- Anchors a cable bundle beside a moving joint of a robot, so that the flexing stays on the joint's side. There are two such places in each robot, 8,000 a year.
- Each place is a flat machined pad with two M3 threads, 14 mm apart.
- The bundle runs parallel to the pad and to the line through the threads, with its middle 17 mm above the pad.
- In one place it is 14.5 mm thick and lies over the threads. In the other it is 7.6 mm thick and lies about 13 mm to one side of them.
- The bundle is held by ordinary cable ties and must not slip or chafe.
- A fitter may tug at it with 50 N. Covers leave 28 mm above the pad.
- Enclosed and dry, with some condensation.

One angle can serve both places if the bundle may lie on either side of its leg. The leg's outer face is 9 mm from the screw line: the thick bundle lies inside the angle, over the screws, and the thin one outside.

Two 3.5 mm holes, 8 mm apart one above the other and centred 17 mm up, take the tie round a bundle that runs across the leg. A second pair lies side by side, 12 mm apart. The leg is 25 mm tall, under the 28 allowed, and its top corners are rounded.

At 8,000 a year a stamping tool pays. The piece is 1.5 mm DC01, 24 mm wide, bent once round a 1.5 mm inside radius and zinc plated. A 50 N tug at 17 mm puts 850 N·mm on 9 mm³ at the bend: 94 MPa, under the sheet's yield.

Both bundles cross the leg's upright edges. Stamping leaves a burr on one face, and the two bundles lie on opposite faces, so with square edges one of them would always chafe on the burr. The tool therefore coins a 0.3 mm radius round the whole outline and the tie holes, on both faces, ahead of the bend and the zinc.

The model, in CadQuery:

```python
"""Short bracket."""

import cadquery as cq

BRACKET_SHEET, BRACKET_WIDTH, BRACKET_HEAD, BRACKET_CORNER = 1.5, 24, 8, 4
BRACKET_EDGE = 0.3  # coined on both faces, so that no burr chafes a bundle
BRACKET_SCREWS = [(0, -7), (0, 7)]
TIE_HOLE, TIE_PITCH = 3.5, 12
TIE_HOLES = [(-TIE_PITCH / 2, 0), (TIE_PITCH / 2, 0), (0, -4), (0, 4)]
CLEAR = {3: 3.4, 4: 4.5, 5: 5.5}

# From the screws to the outside of the leg, the tie's height, the foot's end and the screw
reach, tie, foot, screw = 9, 17, -5, 3

t, top = BRACKET_SHEET, tie + BRACKET_HEAD

angle = (
    cq.Workplane("XZ")
    .moveTo(foot, 0)
    .lineTo(reach - 2 * t, 0)
    .tangentArcPoint((reach, 2 * t), relative=False)
    .lineTo(reach, top)
    .lineTo(reach - t, top)
    .lineTo(reach - t, 2 * t)
    .tangentArcPoint((reach - 2 * t, t), relative=False)
    .lineTo(foot, t)
    .close()
    .extrude(BRACKET_WIDTH / 2, both=True)
    .edges("|X and >Z")
    .fillet(BRACKET_CORNER)
    .edges("|Z and <X")
    .fillet(BRACKET_CORNER)
)

angle = (
    angle.copyWorkplane(cq.Workplane("XY", origin=(0, 0, t)))
    .pushPoints(BRACKET_SCREWS)
    .hole(CLEAR[screw], t)
    .copyWorkplane(cq.Workplane("YZ", origin=(reach, 0, tie)))
    .pushPoints(TIE_HOLES)
    .hole(TIE_HOLE, t)
)

# The leg's edges and tie holes on both faces; the rounding runs on round the bend and the foot
result = (
    angle.edges()
    .filter(
        lambda e: e.Center().z > 2 * t + 0.1
        and abs(e.Center().x - (reach - t / 2)) > t / 2 - 0.01
    )
    .fillet(BRACKET_EDGE)
)
```
